One ring serves two places on the clamped rods of a 400 V resistor; 11,000 are needed a year.

- Between grids: fills a 19 mm gap and keeps neighbours apart electrically. A metal ring of the same length fills that gap on the other rod.
- At the ends of the stack: stands between live metal and an earthed steel washer, 37 mm across. Creepage 6.3 mm and clearance 5.5 mm at least.
- Fits over an insulating sleeve, 16 mm outside; the eyes of the grids are 17 mm.
- Clamped along its axis at 4.6 to 5.5 kN.
- About 350 °C, with heating and cooling at every braking duty.
- Test voltage 3 kV.

Steatite suits a ring that is hot, insulating and only ever squeezed. It is dry-pressed along the bore and fired, so the shape is a plain tube with no undercut.

The gap fixes the length at 19 mm, and as an end insulator that gives about three times the creepage asked for. One ring can therefore do both jobs, and a single press tool makes all 11,000.

Firing shrinks the part unevenly, so both faces are ground. This brings the length to that of the metal rings and spreads the clamping force evenly, which a brittle part needs. The bore is 17 mm, loose on the sleeve, so the sleeve never wedges it. At 30 mm outside, less 0.5 mm chamfers, each face has about 400 mm². 5.5 kN is then about 14 MPa, light for steatite in compression. The chamfers keep the edges from chipping.

The part in build123d (millimetres):

```python
"""Ceramic spacer."""

from build123d import *

ON_Z = (Align.CENTER, Align.CENTER, Align.MIN)
GRID_PITCH = 20
GRID_T = 1
SPACER_L = GRID_PITCH - GRID_T
CERAMIC_D, CERAMIC_BORE, CERAMIC_EDGE = 30, 17, 0.5
d = CERAMIC_D
bore = CERAMIC_BORE
height = SPACER_L
edge = CERAMIC_EDGE

with BuildPart() as part:
    Cylinder(d / 2, height, align=ON_Z)
    Hole(bore / 2)
    if edge:
        chamfer(part.edges().filter_by(GeomType.CIRCLE), edge)

result = part.part
```
